Each fork of our pallet stacker is a steel channel, 180 mm wide, with a 6 mm top. It needs a tip that finds its way into a pallet. You design the tip's top plate; a 4 mm rim will be bent round its edge and carry on the fork's sides without a step.

From the fork's front end and middle line:
- The plate continues the fork's top and slopes down by 3°.
- The whole tip may reach 250 mm forward.
- The pallet's opening has its nearer side 110 mm from the fork's middle, and pallets stand up to 60 mm out of place.
- A sensor's holder, 80 mm wide, hangs under the plate about 150 mm forward.

A 1400 kg load on two forks puts up to 1.3 kN on a tip. Quantity: 240 a year.

A full-width tip would have only 20 mm to the side of the opening, so it has to narrow. With its rim, mine tapers by 21° on each side from 80 mm on, to a rounded nose at 230 mm, which stays within 33 mm of the middle. That leaves 77 mm to the side, enough for a pallet 60 mm out of place. Round corners at the nose help it slide past a runner.

The plate is this outline less the rim's 4 mm: 172 mm wide at the fork, 226 mm long. At the sensor's holder it is still about 115 mm wide.

I keep the fork's 6 mm, so that the tops meet flush and the joint welds well. If the 1.3 kN stood in the middle of the tip, 115 mm out, the plate alone would see 145 MPa at the fork, less than half of what S355 bears. It is laser cut, tumbled, welded in and painted.

The part in FreeCAD (millimetres):

```python
"""Tip plate."""

import math
import FreeCAD as App
import Part
from FreeCAD import Vector


def tan(degrees):
    return math.tan(math.radians(degrees))


FORK_L = 1150
FORK_W = 180
FORK_T = 6
TIP_START = 920
TIP_TAPER = 1000
TIP_ANGLE = 21
TIP_R = 40
TIP_T = 4


def both_sides(corners, axis=0):
    """Corners followed by their mirror image; axis is the coordinate that changes its sign."""
    return [*corners, *(tuple(-v if k == axis else v for k, v in enumerate(c)) for c in reversed(corners))]


def upright_edges(shape, x):
    """The edges along z that stand at x."""
    return [
        e for e in shape.Edges
        if abs(e.BoundBox.ZLength - FORK_T) < 1e-3 and abs(e.CenterOfMass.x - x) < 1e-3
    ]


# Corners inside the rim, which is TIP_T thick
side = -FORK_W / 2 + TIP_T
taper_x = TIP_TAPER - TIP_START - TIP_T * tan(TIP_ANGLE / 2)
end_x = FORK_L - TIP_START - TIP_T
end_y = side + (end_x - taper_x) * tan(TIP_ANGLE)

corners = both_sides([(0, side), (taper_x, side), (end_x, end_y)], 1)
points = [Vector(x, y, 0) for x, y in corners]
profile = Part.Face(Part.makePolygon(points + points[:1]))
plate = profile.extrude(Vector(0, 0, FORK_T))

plate = plate.makeFillet(150 - TIP_T, upright_edges(plate, taper_x))
plate = plate.makeFillet(TIP_R - TIP_T, upright_edges(plate, end_x))

result = plate
Part.show(result)
```
